A carriage runs inside a closed column; the gauge stands outside, on an upright. One part must reach through the column's front slot and join the two. Origin: the lifting screw's axis, carriage mid-height; y to the rear; mm.

- Carriage: groove 46.1 wide, floor at y −23; two M5 screws come through it at x ±18.5, z 0.
- Slot: 50 wide, in a skin whose front is at y −59.
- Upright: Ø11.97, vertical, at (−37.5, −83). A notch in its rear side at z 0 sets its height; the screw in that notch must be within reach of a spanner from the side, and the upright then comes out upward.
- Bellows, above and below, each held by two M3 at (±15, −50.5).
- Load: stand 8 N; measuring force 1.5 N, up to 250 above the origin.
- The upright must stay parallel to the lift.
- Seen and touched by the operator, wiped with alcohol.
- 100 a year.

The upright stands to the left of the slot, so the block is L-shaped: a neck through the slot and a head in front of it. The neck is 46 mm wide. It fits the carriage's groove and clears the slot by 2 mm on each side. Over the 39 mm between the neck's broken edges, the groove's 0.1 mm of play would still let the block twist by 0.1/39, or about 0.15°, so the neck is pressed against one side of the groove while its two screws are tightened.

The head is 75 × 24 mm and the whole block 40 mm high. The upright's bore runs through that full height, more than three diameters, so 0.03 mm of play lets the upright tilt by no more than 0.03/40, or about 0.04°. The bore is reamed in the same set-up as the outline, which keeps it parallel to the faces that meet the carriage.

An M6 thread from the rear of the head takes the screw that enters the upright's notch. The column's skin is only 12 mm behind, too close for a key, so the screw is an M6 × 8 with a hexagon head, which an open spanner turns from the left. The M5 threads in the tail are 14 mm deep. An 8.5 mm fillet strengthens the inner corner between neck and head.

Milled aluminium suits the number and keeps the moving weight low. Black anodising stands up to hands and alcohol. Hands and cloths meet the outer edges, and sharp ones would scratch the one and snag the other, so all are broken by 0.5 mm before the block is anodised.

CAD program (OpenSCAD, mm):

```openscad
// Gauge block. Reaches out of the column's slot and holds the upright; origin on the ball screw's axis.

$fn = 96;
eps = 0.01;

PITCH = [[3, 0.5], [4, 0.7], [5, 0.8], [6, 1], [8, 1.25]];
TAP_DRILL = [[3, 2.5], [4, 3.3], [5, 4.2], [6, 5], [8, 6.8]];
COLUMN_X = 115.5;
COLUMN_Y = 116;
CARRIAGE_DEEP = 50;
CARRIAGE_GROOVE = 2;
BELLOWS_SCREW_SPAN = 30;
BELLOWS_Y = -50.5;
BLOCK_W = 75;
BLOCK_DEEP = 24;
BLOCK_H = 40;
BLOCK_FRONT = 21;
BLOCK_NECK = 46;
BLOCK_SCREW_SPAN = 37;
BLOCK_FILLET = 8.5;
EDGE = 0.5;
UPRIGHT_X = 78;
UPRIGHT_D = 12;
UPRIGHT_Y = BLOCK_FRONT + BLOCK_DEEP / 2;
REAR = [-90, 0, 0];

front = BLOCK_FRONT - COLUMN_Y;
tail = CARRIAGE_GROOVE - CARRIAGE_DEEP / 2;
bore_x = UPRIGHT_X - COLUMN_X;
bore_y = UPRIGHT_Y - COLUMN_Y;

// A hole down from the origin, open at the top
module drill(diameter, depth) {
    translate([0, 0, -depth])
        cylinder(d = diameter, h = depth + eps);
}

// A thread, with its core hole two pitches deeper.
module tap_blind(size, depth) {
    drill(lookup(size, TAP_DRILL), depth + 2 * lookup(size, PITCH));
    drill(size, depth);
}

// A box of the block's full height, with all its edges broken for hands and cloths
module broken_box(corner, width, deep) {
    translate([corner[0] + width / 2, corner[1] + deep / 2, 0])
        hull()
            for (inset = [[0, 1, 1], [1, 0, 1], [1, 1, 0]])
                cube([width, deep, BLOCK_H] - 2 * EDGE * inset, center = true);
}

// Rounds the inner corner between the head and the neck; its edges are broken too
module inner_fillet() {
    translate([-BLOCK_NECK / 2 - BLOCK_FILLET, front + BLOCK_DEEP + BLOCK_FILLET, 0])
        difference() {
            translate([0, -BLOCK_FILLET - 2 * EDGE, -BLOCK_H / 2])
                cube([BLOCK_FILLET + 2 * EDGE, BLOCK_FILLET + 2 * EDGE, BLOCK_H]);
            cylinder(r = BLOCK_FILLET, h = BLOCK_H, center = true);
            for (turn = [0, 180])
                rotate([turn, 0, 0])
                    translate([0, 0, BLOCK_H / 2 - EDGE])
                        cylinder(r1 = BLOCK_FILLET, r2 = BLOCK_FILLET + 2 * EDGE, h = 2 * EDGE);
        }
}

difference() {
    union() {
        broken_box([BLOCK_NECK / 2 - BLOCK_W, front], BLOCK_W, BLOCK_DEEP);
        broken_box([-BLOCK_NECK / 2, front], BLOCK_NECK, tail - front);
        inner_fillet();
    }

    translate([bore_x, bore_y, 0])
        cylinder(d = UPRIGHT_D, h = BLOCK_H + 2 * eps, center = true);

    // Threads for the upright's set screw, the carriage and both bellows
    translate([bore_x, front + BLOCK_DEEP, 0])
        rotate(REAR)
            drill(6, BLOCK_DEEP / 2);

    for (i = [-1, 1])
        translate([i * BLOCK_SCREW_SPAN / 2, tail, 0])
            rotate(REAR)
                tap_blind(5, 14);

    for (i = [-1, 1], turn = [0, 180])
        translate([i * BELLOWS_SCREW_SPAN / 2, BELLOWS_Y, 0])
            rotate([turn, 0, 0])
                translate([0, 0, BLOCK_H / 2])
                    tap_blind(3, 7);
}
```
